All bending joints of a prosthetic hand's fingers and thumb turn on the same small plain bearing, two to a joint.

- Pin: hardened steel, 2.01 mm, fixed in the outer link.
- Seat: a 3.2 mm reamed hole in an aluminium tongue, with a 0.3 mm countersink at its mouth.
- In the thinnest place the wall is 2.05 mm thick, and behind it a coupling bar moves in a slit, which must stay free.
- The outer link's cheek passes 0.1 mm from the tongue's face.
- Load: about 160 N briefly and under half of that steadily, at slow swinging movement over 90° or less.
- Greased at assembly; sweat and rain can get in.
- It is fitted with a hand tool and must stop at the right depth by itself.
- 2,800 a year.

The load is high for the size and the movement slow, which suits phosphor bronze on a hardened pin. At 2,800 a year the bush is a simple bar-turned part.

It is 1.9 mm long, so in the 2.05 mm wall it ends 0.15 mm short of the slit. At 160 N the pressure is 160/(2 x 1.9) = 42 MPa, and that only briefly.

A flange would need room between tongue and cheek, where there is 0.1 mm. The head is a cone instead, 3.8 mm across, which stops in the seat's countersink and lies flush with the tongue. It also sets the depth when the bush is pressed in.

The outside is 3.22 mm, 0.02 mm tight in its seat. The aluminium round the seat, 1 mm at its thinnest, gives way too, so pressing closes the bore by only a third to a half of that, about 0.01 mm. It is made 2.06 mm and ends at about 2.05 mm, with 0.04 mm of play on the pin, which is still a running fit. The far end is tapered to start straight.

The part in build123d (millimetres):

```python
"""Bush."""

from build123d import *

RUN = 2.04
LEAD_IN = 0.3  # at the mouth of every seat
BUSH_SEAT, BUSH_LONG, BUSH_TIGHT = 3.2, 1.9, 0.02
BUSH_BORE = RUN + BUSH_TIGHT  # pressing closes it to about 2.05, a running fit


def outline(*corners):
    """A face through corners (u, v); (u, v, r) is rounded."""
    if sum(a[0] * b[1] - a[1] * b[0] for a, b in zip(corners, corners[1:] + corners[:1])) < 0:
        corners = corners[::-1]
    face = Face(Wire.make_polygon([c[:2] for c in corners]))
    for u, v, radius in (c for c in corners if len(c) == 3):
        face = face.fillet_2d(radius, [face.vertices().sort_by_distance((u, v, 0))[0]])
    return face


def turned(*side):
    """A solid of revolution about z through (radius, z) corners."""
    return Solid.revolve(Plane.XZ * outline(*side), 360, Axis.Z)


BUSH_RADIUS = (BUSH_SEAT + BUSH_TIGHT) / 2
BUSH_SIDE = [(BUSH_BORE / 2, 0), (BUSH_SEAT / 2 + LEAD_IN, 0), (BUSH_RADIUS, LEAD_IN - BUSH_TIGHT / 2), (BUSH_RADIUS, BUSH_LONG - 0.3), (BUSH_RADIUS - 0.15, BUSH_LONG), (BUSH_BORE / 2, BUSH_LONG)]

with BuildPart() as bush:
    add(turned(*BUSH_SIDE))

result = bush.part
```
